Please design the lower case of a plate magazine's release mechanism. Dimensions run out from the channel wall it covers, up from the deck, and sideways from its middle.

- Channel: 2.9 mm tapping screws come through at 26 mm each side, 21 and 102 mm up, reaching 10.1 mm out.
- Cap above: starts 117.5 mm up; 67 mm wide, 15 mm deep.
- Pawl: turns on a 3 mm pin, 66.4 mm long, 7.2 mm out, 3.7 mm up; open, it reaches 11.6 mm out.
- Spring: upright, 5 mm thick, 5.1 mm out, 7 to 32 mm up.
- Grip tongue: 32.6 mm wide, 12 mm out, slides 6 mm vertically.
- Stop screw: M2.5 x 20, from the left seen from outside, 7 mm out, 39.5 mm up, tip 13 mm from the middle. The tongue bears on it 15.3 mm from the middle.

Room: 17 mm deep, 36.8 mm each side. The deck carries only the channel. A 30 N push loads the stop screw, or the pin with 30/sin 30° = 60 N. Ethanol wiping. 600 a year.

This case has to carry a pivot, guide a spring and a sliding tongue, and hold a stop. Injection moulding in PC-ABS forms all the ribs and bosses at once, and 600 a year justify the tool.

It is a trough with a 2.2 mm skin, open to the channel and at both ends, with 2 degrees of draft on its sides. It draws off in one direction; the cross holes for pin and stop screw are drilled afterwards. The inside is 12.8 mm deep, 1.2 mm more than the open pawl needs.

Two ribs 33.4 mm apart give the tongue 0.4 mm a side, and two 5.8 mm apart steady the spring. They are 1.1 to 1.2 mm thick at their tips, about half the skin, to limit sink marks outside.

Each side wall takes half the pin's load: 30/(3 x 2.2) = 4.5 MPa. A rib and the tongue's guide support the stop screw to within 1.4 mm of where the tongue bears. Solid, this rib would be 4.4 mm thick, twice the skin, and would leave a sink mark outside. A 2 mm slot along its middle, cored from the open side down to the skin, leaves a 1.2 mm wall above and below, 0.98 mm where the 2.5 mm screw hole cuts into it. Four cored bosses take the tapping screws. The foot ends 0.5 mm above the deck.

CAD program (CadQuery, mm):

```python
"""Side housing."""

import math

import cadquery as cq

LIFT_OFF = 0.5
CASE_T = 15
CASE_Y = 33.5
CASE_H = 117
SKIN = 2.2
DRAFT = 2
ROOT_R = SKIN / 2  # inside corners of the mouldings
CASE_BOSSES = [(y, z) for y in (-26, 26) for z in (21, 102)]
TONGUE_Y = 16.3
STOP_X, STOP_Z, STOP_D = 7, 39.5, 2.5
PAWL_X = 7.2
PAWL_Z = 3.7
AXLE_HOLE = 3.1
SPRING_X = 5.1
SPRING_D = 5
SPRING_Z = 7
SPRING_L = 25


def span(plane, x0, x1, y0, y1):
    return plane.moveTo((x0 + x1) / 2, (y0 + y1) / 2).rect(x1 - x0, y1 - y0)


def case_outline(z0, z1, inset=0):
    return span(cq.Workplane("YZ"), inset - CASE_Y, CASE_Y - inset, z0, z1 - inset)


def case_room(z0, z1):
    room = case_outline(z0, z1, SKIN).extrude(CASE_T - SKIN, taper=DRAFT)
    return room.faces(">X").edges("|Z").fillet(ROOT_R)


def ribs(body, x, *boxes):
    """Ribs (y0, y1, z0, z1) from their tips at x down to the case's outer skin."""
    depth = CASE_T - SKIN + 0.5 - x
    grow = depth * math.tan(math.radians(0.6))
    for y0, y1, z0, z1 in boxes:
        tip = span(cq.Workplane("YZ", origin=(x, 0, 0)), y0, y1, z0, z1)
        root = span(tip.workplane(offset=depth), y0 - grow, y1 + grow, z0 - grow, z1 + grow)
        body = body.union(root.loft(ruled=True))
    return body


def bosses(body, points):
    along = cq.Vector(1, 0, 0)
    for y, z in points:
        foot = cq.Vector(0, y, z)
        body = body.union(cq.Workplane(obj=cq.Solid.makeCone(2.9, 3.05, CASE_T - 1, foot, along)))
        body = body.cut(cq.Workplane(obj=cq.Solid.makeCone(1.25, 1.1, CASE_T - SKIN - 0.1, foot, along)))
    return body


def case_ends(z0, z1):
    """What lies between the two open ends of a case, which lean in for draft."""
    return span(cq.Workplane("YZ"), -50, 50, z0, z1).extrude(CASE_T + 1, taper=0.6)


def housing_moulding():
    housing = case_outline(-5, CASE_H + 5).extrude(CASE_T, taper=DRAFT)
    housing = housing.faces(">X").edges("|Z").fillet(2.5)
    housing = housing.cut(case_room(-10, CASE_H + 10))
    housing = housing.intersect(case_ends(LIFT_OFF, CASE_H))
    seat, guide = SPRING_Z + SPRING_L, TONGUE_Y + 0.4
    housing = ribs(housing, 2.9, (-4, -2.9, 13, seat + 1), (2.9, 4, 13, seat + 1))  # spring guides
    housing = ribs(housing, SPRING_X + SPRING_D / 2 + 0.4, (-0.55, 0.55, 13, seat + 1))
    housing = ribs(
        housing, 3, (-guide - 1.2, -guide, 30, CASE_H - 4), (guide, guide + 1.2, 30, CASE_H - 4)
    )  # tongue guides
    housing = ribs(
        housing,
        STOP_X - 3,
        (-CASE_Y + 1.5, -guide - 0.5, STOP_Z - 2.2, STOP_Z - 1),
        (-CASE_Y + 1.5, -guide - 0.5, STOP_Z + 1, STOP_Z + 2.2),
    )  # the stop screw's rib, slotted so that the skin doesn't sink
    return bosses(housing, CASE_BOSSES)


STOP_HEAD = -CASE_Y + 0.35

axle = cq.Workplane("XZ").moveTo(PAWL_X, PAWL_Z).circle(AXLE_HOLE / 2).extrude(CASE_Y + 1, both=True)

result = (
    housing_moulding()
    .cut(axle)
    .copyWorkplane(cq.Workplane("XZ", origin=(0, STOP_HEAD - 0.5, 0)))
    .pushPoints([(STOP_X, STOP_Z)])
    .cskHole(STOP_D, 6.6, 90, depth=18)
)
```
